One small piece is to do two jobs at a cabinet door, so that we stock a single item: 240 a year for 120 cabinets.

Job one, keeper. It stands on the back of the front skin, beside the door opening. The latch's tongue, 16 mm wide, swings in behind it; the tongue's front face lies 26.5 mm behind the skin's back. The tongue's end reaches 15 mm past the opening's edge. Pulling on the door presses the tongue forward against the keeper.

Job two, stop. It stands on a frame tube 40 mm deep, behind the door's lower rim. The rim's back is 24 mm behind the tube's front face, and its lower edge is 2 mm above the tube. A slammed door may push with 300 N.

Both places are painted with the cabinet.

The keeper fixes one size: 25.5 mm from the skin leaves the tongue 1 mm to swing in. The stop only needs to stand higher than the 2 mm under the rim, so the same 25.5 mm serves there too.

I make it a plain block, 36 x 25.5 x 10 mm, laser-cut from 10 mm S235 plate and welded on its 36 x 10 face. The 36 mm gives the 16 mm tongue 10 mm to spare on either side. As keeper it is simply squeezed between tongue and skin.

As stop it bends. With 300 N at its top, the stress at the foot is 300 x 25.5 / (36 x 10²/6) = 13 MPa, which is low for this steel. It needs no holes, since the weld places it. Corners of 1 mm radius take the sharpness off and help the paint to hold.

CAD program (CadQuery, mm):

```python
"""Door block."""

import cadquery as cq

result = (
    cq.Workplane("XY")
    .box(36, 25.5, 10, centered=False)
    .edges("|Z")
    .fillet(1)
)
```
